Three of a survey drone's six propellers turn anticlockwise, seen from above. Each has two of these, hinged so that they fold for transport.

- Pivot: a 5 mm shoulder screw, 28.5 mm from the rotor's axis. The washers round it are 18 mm in diameter and leave a gap of 5.3 mm.
- The hub's round core, 30 mm in diameter, stands on the rotor's axis. The root must pass it while folding through 110° either way.
- At 3,400 rpm a pair must lift 76 N for 2.8 N·m.
- The next propeller is close: stay within 355 mm of the axis.
- Rental crews break blades often, so a cheap replacement matters more than the last gram.
- Rain, grit, −10 to +40 °C.
- Needed: 2,400 a year, plus spares.

Breakage and 2,400 a year decide for moulding: the twisted shape comes out finished, and a spare costs little. Glass-filled nylon is tough, but it flexes more than laminate, so lift and root strength must be proved on a spin rig.

The tip lies 345 mm from the axis. The chord is widest, about 67 mm, a little beyond 100 mm radius, and falls to 28 mm at the tip. Pitch eases from about 18° to 9°, as the outer blade moves faster through the air. Thickness goes from 4.4 to 1.8 mm, and edges keep 0.6 mm so that the mould fills.

The root is a disc 20 mm across and 5.3 mm thick with a 5.2 mm hole. It clears the hub's core by 3.5 mm. At about 44 g the blade pulls 0.044 × 0.154 × 356² = 0.86 kN, or 11 MPa beside the hole.

The model, in FreeCAD:

```python
"""Anticlockwise blade."""

import math
import FreeCAD as App
import Part
from FreeCAD import Vector

PROP_D = 690
PIVOT_R = 28.5
ROOT_D = 20
ROOT_T = 5.3
SHOULDER_D = 5
BLADE = [(PIVOT_R, 8.5, -8.5, 4.4, 0, 0, 0), (42, 11, -11, 4.4, 2, 0.3, 0), (58, 12.5, -20, 4.3, 11, 2, 1.2), (80, 16, -38, 4, 18, 4.8, 2.6), (106, 18, -49, 3.7, 18, 6, 3.4),
         (135, 18, -45, 3.4, 16.5, 6, 3.4), (166, 18, -36, 3.1, 15, 5.5, 3.1), (202, 17.5, -29, 2.7, 13.5, 5, 2.8), (246, 17, -22, 2.4, 11.5, 3.5, 2.4), (288, 16, -17, 2.1, 10.5, 2, 2),
         (324, 15, -14, 2, 9.5, 0.5, 1.6), (PROP_D / 2, 14, -14, 1.8, 9, -6, 1.3)]
BLADE_LAND = 0.6  # the least edge that the mould fills
UP = Vector(0, 0, 1)


def on_spline(poles, s):
    poles = [poles[0] * 2 - poles[1], *poles, poles[-1] * 2 - poles[-2], poles[-1]]
    a, b, c, d = poles[int(s):int(s) + 4]
    t = s % 1
    return (a * (1 - t) ** 3 + b * (3 * t ** 3 - 6 * t * t + 4) + c * (-3 * t ** 3 + 3 * t * t + 3 * t + 1) + d * t ** 3) / 6


def blade_sections(steps=2):
    """The poles of the mean line, and the thickness, at even steps along a blade that turns anticlockwise; the origin is its pivot."""
    columns = [[Vector(r - PIVOT_R, lead, rise) for r, lead, _, _, _, rise, _ in BLADE],
               [Vector(r - PIVOT_R, trail, rise - (lead - trail) * math.tan(math.radians(pitch))) for r, lead, trail, _, pitch, rise, _ in BLADE],
               [row[3] for row in BLADE], [row[6] for row in BLADE]]
    rows = ([on_spline(poles, k / steps) for poles in columns] for k in range((len(BLADE) - 1) * steps + 1))
    return [([lead, *(lead + (trail - lead) * share + UP * (camber * 4 / 3) for share in (0.15, 0.6)), trail], thickness) for lead, trail, thickness, camber in rows]


def bezier(poles):
    curve = Part.BezierCurve()
    curve.setPoles(poles)
    return curve.toShape()


def aerofoil(mean_line, thickness):
    """A cambered section with a round nose and a fine trailing edge."""
    lead, fore, aft, trail = mean_line
    spine = [lead, lead, (fore + aft) / 2, (aft * 3 + trail) / 4, trail]
    halves = [UP * (BLADE_LAND / 2 + (thickness - BLADE_LAND) * share) for share in (0, 0.6, 0.7, 0.3, 0)]
    top, bottom = [p + h for p, h in zip(spine, halves)], [p - h for p, h in zip(spine, halves)][::-1]
    return Part.Wire([bezier(top), Part.makeLine(top[-1], bottom[0]), bezier(bottom), Part.makeLine(bottom[-1], top[0])])


def blade_outside():
    loft = Part.makeLoft([aerofoil(*section) for section in blade_sections()], True, False, False, 8)
    root = Part.makeCylinder(ROOT_D / 2, ROOT_T, Vector(0, 0, -ROOT_T / 2))
    return loft.fuse(root).removeSplitter()


bore = Part.makeCylinder((SHOULDER_D + 0.2) / 2, 2 * ROOT_T, Vector(0, 0, -ROOT_T))
blade = blade_outside().cut(bore)

result = blade
Part.show(result)
```
